A gripper's piston drives two pinions through this rod, pushing with 2,180 N and pulling with 1,920 N at 7 bar over 20 mm. Measured from the housing's front face with the piston fully back, the pinions (module 2, 22 teeth, 20 degrees, 25 mm wide) lie 61 mm back and 33.5 mm to each side of the rod's axis; a 33 mm bore ends at 93.5 mm, a 22x28x4 packing follows at 95 mm and a 22 mm bush from 99.5 to 111.5 mm; and the piston's 18 mm socket, 7.5 mm deep, opens at 132 mm, with an M10x20 screw through 8 mm of piston and a 15x1.5 O-ring to seal the joint. Nothing may reach forward of 49.5 mm, where a cross rod is in the way at full stroke, the rod is fitted from the front, and the yearly need is 300.

Two pinions, one on each side, let the tooth forces that would bend the rod cancel, so its head carries two opposed racks. I turn it from C45, mill both flats in one set-up, cut the racks, induction harden, then grind and chrome the shank.

The rod is 85.5 mm long. Its head, 32 mm across and 38.5 mm long, runs free in the 33 mm bore. Six tooth gaps a side cover the 20 mm stroke. The flats are 27 mm apart over the tooth tips.

The shank is ground to 21.95 mm before chroming, with a relief beside the head for the wheel. Because the rod comes from the front, only the shank meets the packing, and a 20 degree taper at its far end opens the lips.

The 17.96 mm nose is 8 mm long, so it seats on the socket's floor and not on its shoulder. A 15.7 mm groove squeezes the O-ring by 23 per cent.

The model, in CadQuery:

```python
"""Rack rod. Piston rod along z from its tip, with a rack on each side of its head."""

import math
import cadquery as cq

EDGE = 0.5  # broken edges and hole mouths
SEAL_LEAD_ANGLE = 20
FIT = 0.04  # running and locating play, taken off the shaft
CHROME_FIT = 0.05  # off a rod that is f7 once it carries 10 um of hard chrome
STROKE = 20  # of the piston, and of each jaw
MODULE, TEETH, PRESSURE_ANGLE = 2, 22, 20
BACKLASH = 0.08  # off each partner's tooth
PITCH = math.pi * MODULE
PITCH_R = MODULE * TEETH / 2
DEDENDUM = 1.25 * MODULE
RACK_FILLET = 0.6
BODY_L = 87
FLANGE_L = 18
FLANGE_END = BODY_L + FLANGE_L
PINION_X, PINION_Y = 33.5, 61
SPIGOT_L = 7
SPIGOT_END = FLANGE_END + SPIGOT_L
SOCKET_D = 18
SOCKET_DEPTH = 7.5
PISTON_Y = SPIGOT_END + STROKE
ROD_D = 22
ROD_TIP_Y, RACK_HEAD_D, RACK_HEAD_L = 54, 32, 38.5
ROD_L = PISTON_Y + SOCKET_DEPTH - ROD_TIP_Y
ROD_PITCH_X = PINION_X - PITCH_R
ROD_GAPS = [PINION_Y - ROD_TIP_Y + (k - 0.5) * PITCH for k in range(6)]
ROD_NOSE_L, ROD_LEAD = 8, 2
NOSE_GROOVE = (ROD_L - 5, 2.1, 15.7)  # start, width, root
RELIEF_W, RELIEF_DEPTH, CORNER_R = 2.5, 0.5, 0.6  # run-out for the grinding wheel, and the radius at a shoulder
ROD_THREAD = (10, 1.5, 8.5, 15, 18)  # d, pitch, core, depth, drilled
SIDES = (-1, 1)
SEAL_SLOPE = math.tan(math.radians(SEAL_LEAD_ANGLE))


def tapped_hole(body, thread):
    """Cuts a blind tapped hole with a chamfered mouth in the middle of the body's top face."""
    d, pitch, core, depth, drilled = thread
    mouth_d = d + pitch / 2
    body = body.faces(">Z").workplane(origin=(0, 0, 0)).cskHole(d, mouth_d, 90, depth)
    return body.faces(">Z").workplane(origin=(0, 0, 0)).hole(core, drilled)


def groove_ring(groove, outside_d):
    start, width, root = groove
    return (
        cq.Workplane("XY", origin=(0, 0, start))
        .circle((outside_d + 1) / 2)
        .circle(root / 2)
        .extrude(width)
    )


def rack_gaps(pitch_x, centres):
    """Tooth gaps of a rack along z whose pitch line is at pitch_x and whose teeth point along +x."""
    slope, half = math.tan(math.radians(PRESSURE_ANGLE)), (PITCH / 2 + BACKLASH) / 2
    root, top = half - DEDENDUM * slope, half + DEDENDUM * slope
    inner, outer = pitch_x - DEDENDUM, pitch_x + DEDENDUM
    gaps = cq.Workplane("XZ", origin=(0, RACK_HEAD_D / 2, 0))
    for c in centres:
        gaps = gaps.polyline([(inner, c - root), (inner, c + root), (outer, c + top), (outer, c - top)]).close()
    return gaps.extrude(RACK_HEAD_D).edges("|Y and <X").fillet(RACK_FILLET)


shank, nose, neck, shoulder = ROD_D - CHROME_FIT, SOCKET_D - FIT, ROD_D - 2 * RELIEF_DEPTH, ROD_L - ROD_NOSE_L
rod = (
    cq.Workplane("XZ")
    .moveTo(0, 0)
    .lineTo(RACK_HEAD_D / 2 - EDGE, 0)
    .lineTo(RACK_HEAD_D / 2, EDGE)
    .lineTo(RACK_HEAD_D / 2, RACK_HEAD_L)
    .lineTo(neck / 2 + CORNER_R, RACK_HEAD_L)
    .tangentArcPoint((neck / 2, RACK_HEAD_L + CORNER_R), relative=False)
    .lineTo(neck / 2, RACK_HEAD_L + RELIEF_W - RELIEF_DEPTH)
    .lineTo(shank / 2, RACK_HEAD_L + RELIEF_W)
    .lineTo(shank / 2, shoulder - ROD_LEAD)
    .lineTo(shank / 2 - ROD_LEAD * SEAL_SLOPE, shoulder)
    .lineTo(nose / 2, shoulder)
    .lineTo(nose / 2, ROD_L - EDGE)
    .lineTo(nose / 2 - EDGE, ROD_L)
    .lineTo(0, ROD_L)
    .close()
    .revolve(360, (0, 0, 0), (0, 1, 0))
)
rod = rod.cut(groove_ring(NOSE_GROOVE, nose))
rod = tapped_hole(rod, ROD_THREAD)

flats = (
    cq.Workplane("XY")
    .pushPoints([(side * (ROD_PITCH_X + MODULE + RACK_HEAD_D / 2), 0) for side in SIDES])
    .rect(RACK_HEAD_D, RACK_HEAD_D)
    .extrude(RACK_HEAD_L)
)
gaps = rack_gaps(ROD_PITCH_X, ROD_GAPS)
rod = rod.cut(flats).cut(gaps).cut(gaps.mirror("YZ"))

result = rod
```
